Design the backbone of a 190 g dancing toy spider; we need one. Axes in mm: x left, y tailward, z up.

Eight legs, bars 8 wide and 10 deep, have axes starting at z = 0 on a 22 radius, at 32, 69, 106 and 143° from straight ahead each side. Each is held by its back over its first 8. Its 2.2 mm screws, 0.8 and 6 out, emerge 7.6 and 6.2 long. Heading/rise/twist about the outward axis, front to rear:
- right 25/20/5, 76/13.7/10, 95/18.7/-6, 143/25.5/-4
- left 47/18.7/12, 65/27.5/-1, 93/24.4/-9, 141/27.5/-7

Each root takes up to 100 N mm when the head is pressed.

A warm servo hangs shaft down at x = y = 0: case 11.8 x 22.2, centred at y = -5.2, lugs bearing at z = 15, screws 27.6 apart along y.

The head's oval opening, 59.2 wide, y -27 to 31.2, surrounds the part above z = 12.5. Its four 6 mm bosses end at x ±11, y ±5, z 12.5.

Eight seats at unlike angles, wanted once, call for printing. PETG bears the servo's warmth. The flat deck goes on the print bed, so the seats stand up from it without support, save for two small corners. The front left seat's outer corner hangs 1.2 mm past the deck's edge, and the front right seat's inner corner hangs 1.8 mm over the servo's pocket. At that size they need no support but may sag. Pare the first one flush at z = 12.5 before the head goes on, or it can hold the head's rim up.

Each leg's back lies in a channel 8.4 mm wide and 1.2 deep, which sets its heading while two screws hold it. Their 5.2 mm spacing turns 100 N mm into about 19 N a screw. The 1.75 mm pilot holes run 0.8 mm deeper than the screws reach.

The deck is 2.5 mm thick. A 52 mm hub brings the middle to 5.5 mm, and bosses give the servo's screws 8 mm. The servo's pocket is 12.6 x 23.2 mm.

The deck's rim locates the head, with 0.4 mm of play a side. The head's bosses only seat, in 7 mm cups with 2.8 mm screw holes, so all four go in despite print scatter. That leaves 1.2 mm between cup and pocket. Two 0.2 mm steps let each cup's floor print as straight bridges.

The part in build123d (millimetres):

```python
"""Chassis. A deck that closes the head, a hub for the servo, and a seat for each leg at that leg's own angles."""

import math
from build123d import *

DEPTH, WIDTH, SPAN = 10, 8, 44  # SPAN lies between the centres of the two round ends
EDGE = 0.4
KNEE_GAP = 0.4
KNEE_PITCH = DEPTH + KNEE_GAP
HIP_RADIUS, HIP_AZIMUTHS = 22, (32, 69, 106, 143)
SEAT_FROM, SEAT_TO, SEAT_WIDTH, SEAT_DEPTH = -5, 8.2, 11.2, 1.2
HIP_SCREWS, HIP_SCREW_LENGTH = {0.8: 4.6, 6: 3.2}, 13  # each screw's place, and how deep its head is sunk
STAND, NOSE_UP, LEAN = 50.5, 10, 7
LEGS = {  # heading from straight ahead, twist of the seat, bend of the upper knee, bend of the lower knee
    "right 1": (-25, 5, 62, 78),
    "right 2": (-76, 10, 51, 94),
    "right 3": (-95, -6, 51, 100),
    "right 4": (-143, -4, 37, 100),
    "left 1": (47, 12, 40, 100),
    "left 2": (65, -1, 62, 107),
    "left 3": (93, -9, 51, 120),
    "left 4": (141, -7, 20, 107),
}
RIM = 12.5
ROOM_ROWS = [(RIM - 1, 29.6, -27, 31.2), (17, 29.6, -27, 31.2), (22, 29.5, -27, 31), (27, 28.4, -27, 29.6), (32, 26, -26.5, 26.3), (35, 23.3, -26, 22.5), (37.6, 18.5, -24, 15), (39, 12.5, -18, 6.5), (39.5, 3, -10, -4)]
HEAD_WIDEST, FACE_FULLNESS, NAPE_FULLNESS = 0.55, 4.6, 2.3  # the widest place, as a share of the length from the face
LARGE_EYE_AT = (10.7, -30.5, 28.7)
SMALL_EYE_AT = (21.2, -29.3, 32.3)
FACE_SWELLS = [  # on each side: x, z, half width, half height, how far it stands out
    (LARGE_EYE_AT[0], LARGE_EYE_AT[2] - 0.3, 8.6, 8.6, -2.8),  # large socket
    (SMALL_EYE_AT[0], SMALL_EYE_AT[2], 4.8, 4.4, -1.5),  # small socket
    (10, 37.8, 8, 2, 1.6),  # brow
    (19.5, 37.3, 4.5, 2, 1.6),  # its outer end
    (4, 35.4, 2.6, 2.2, 1),  # its inner end, which dips to the bridge between the eyes
    (21, 19, 8, 6, 0.8),  # cheek
]
DECK, HUB_FACE, HUB, SERVO_BOSS_FACE = 15, 9.5, 52, 7
HEAD_SCREWS = [(x, y) for x in (-11, 11) for y in (-5, 5)]
BOSS, PRINT_PLAY, BRIDGE_STEP = 6, 0.4, 0.2
PILOT = 1.75
CUP, CUP_HOLE = 7, 2.8  # the deck's rim locates the head; its bosses and their screws have room for the scatter of two prints
SERVO_LENGTH = 22.2
SERVO_WIDTH = 11.8
SERVO_HOLES = 27.6
SERVO_MID = (SERVO_WIDTH - SERVO_LENGTH) / 2
SERVO_SCREWS = [(0, SERVO_MID + side * SERVO_HOLES / 2) for side in (-1, 1)]
SERVO_POCKET = (12.6, 23.2)
ON_BASE = (Align.CENTER, Align.CENTER, Align.MIN)
UNDER = (Align.CENTER, Align.CENTER, Align.MAX)


def sin(degrees):
    return math.sin(math.radians(degrees))


def cos(degrees):
    return math.cos(math.radians(degrees))


def around(azimuth, radius):
    """A point in plan, counted from straight ahead toward +X."""
    return radius * sin(azimuth), -radius * cos(azimuth)


HIP_ANGLES = [side * azimuth for side in (-1, 1) for azimuth in HIP_AZIMUTHS]
HIPS = [around(azimuth, HIP_RADIUS) for azimuth in HIP_ANGLES]


def oval(half, below, above, count):
    """Points (u, v) round an oval. below, above: (reach, fullness); fullness 2 is an ellipse, 5 nearly square."""
    points = []
    for k in range(count):
        u, v = sin(360 * k / count), cos(360 * k / count)
        reach, n = above if v > 0 else below
        r = (abs(u) ** n + abs(v) ** n) ** (-1 / n)
        points.append((half * r * u, reach * r * v))
    return points


def section(points):
    """A flat face inside a smooth closed curve."""
    return Face(Wire([Edge.make_spline([Vector(p) for p in points], periodic=True, parameters=list(range(len(points) + 1)))]))


def swell(x, z):
    """How far the face stands forward of the plain dome: sockets, brows and cheeks."""
    return sum(out * math.exp(-((((x - side * cx) / wide) ** 2 + ((z - cz) / high) ** 2) ** (2 if out < 0 else 1))) for cx, cz, wide, high, out in FACE_SWELLS for side in (-1, 1))


def head_section(z, half, front, back, sculpted=False):
    widest = front + HEAD_WIDEST * (back - front)
    outline = oval(half, (widest - front, FACE_FULLNESS), (back - widest, NAPE_FULLNESS), 96 if sculpted else 40)
    facing = lambda v: sculpted * min(v / (widest - front), 0) ** 2
    return section([(x, widest + v - facing(v) * swell(x, z), z) for x, v in outline])


BODY = Pos(0, 0, STAND) * Rot(-NOSE_UP, LEAN, 0)


def point(place, *xyz):
    return [round(v, 3) for v in (place * Pos(*xyz)).position]


def way(place, *xyz):
    return [round(v, 5) for v in ((place * Pos(*xyz)).position - place.position).normalized()]


def chain(hip, heading, twist, upper, lower, rise):
    """The places of femur, upper knee, tibia, lower knee and foot."""
    places = [BODY * Pos(hip) * Rot(0, 0, heading - 90) * Rot(twist, -rise, 0)]
    for bend in (upper, lower):
        places.append(places[-1] * Pos(SPAN, 0, 0) * Rot(0, bend / 2, 0) * Pos(KNEE_PITCH / 2, 0, 0))
        places.append(places[-1] * Pos(KNEE_PITCH / 2, 0, 0) * Rot(0, bend / 2, 0))
    return places


def standing(hip, pose):
    """A leg whose seat rises so that the toe rests on the table."""
    low, high = 0, 40
    for _ in range(20):
        places = chain(hip, *pose, rise := (low + high) / 2)
        tilt = abs(way(places[4], 0, 1, 0)[2])
        toe = point(places[4], SPAN, 0, 0)[2] - DEPTH / 2 * math.sqrt(1 - tilt**2) - (WIDTH / 2 - EDGE) * tilt
        low, high = (low, rise) if toe > 0 else (rise, high)
    return places


FEMURS, UPPER_KNEES, TIBIAS, LOWER_KNEES, FEET = zip(*(standing(hip, pose) for hip, pose in zip(HIPS, LEGS.values())))

_, half, front, back = ROOM_ROWS[0]
deck = head_section(RIM, half - PRINT_PLAY, front + PRINT_PLAY, back - PRINT_PLAY)
seats = [Plane(BODY.inverse() * femur * Pos(0, 0, DEPTH / 2)) for femur in FEMURS]
with BuildPart() as blocks:
    for seat in seats:
        with BuildSketch(seat.offset(-SEAT_DEPTH)):
            with Locations(((SEAT_FROM + SEAT_TO) / 2, 0)):
                RectangleRounded(SEAT_TO - SEAT_FROM, SEAT_WIDTH, 1)
        extrude(amount=DECK, dir=(0, 0, 1))
    split(bisect_by=Plane.XY.offset(RIM), keep=Keep.BOTTOM)
with BuildPart() as chassis:
    extrude(deck, amount=DECK - RIM, dir=(0, 0, 1))
    with Locations((0, 0, HUB_FACE)):
        Cylinder(HUB / 2, RIM - HUB_FACE, align=ON_BASE)
    with Locations(*[(x, y, SERVO_BOSS_FACE) for x, y in SERVO_SCREWS]):
        Cylinder(BOSS / 2, HUB_FACE - SERVO_BOSS_FACE, align=ON_BASE)
    add(blocks.part)
    with Locations(*seats):
        with Locations(((SEAT_FROM + SEAT_TO) / 2, 0)):  # channels
            Box(SEAT_TO - SEAT_FROM + 2, WIDTH + PRINT_PLAY, DEPTH / 2, align=UNDER, mode=Mode.SUBTRACT)
        for x, sunk in HIP_SCREWS.items():
            with Locations((x, 0)):
                Cylinder(PILOT / 2, HIP_SCREW_LENGTH + sunk - DEPTH + 0.8, align=ON_BASE, mode=Mode.SUBTRACT)
    with BuildSketch(Plane.XY.offset(DECK)):
        with Locations((0, SERVO_MID)):
            Rectangle(*SERVO_POCKET)
        with Locations(*SERVO_SCREWS):
            Circle(PILOT / 2)
    extrude(amount=SERVO_BOSS_FACE - DECK, mode=Mode.SUBTRACT)
    with Locations(*[(x, y, DECK) for x, y in HEAD_SCREWS]):  # cups for the head's bosses
        CounterBoreHole(CUP_HOLE / 2, CUP / 2, DECK - RIM, DECK - HUB_FACE)
    with Locations(*[(x, y, RIM) for x, y in HEAD_SCREWS]):  # two steps, so that the cups' floors print as straight bridges
        Box(CUP_HOLE, CUP, BRIDGE_STEP, align=UNDER, mode=Mode.SUBTRACT)
        Box(CUP_HOLE, CUP_HOLE, 2 * BRIDGE_STEP, align=UNDER, mode=Mode.SUBTRACT)

result = chassis.part
```
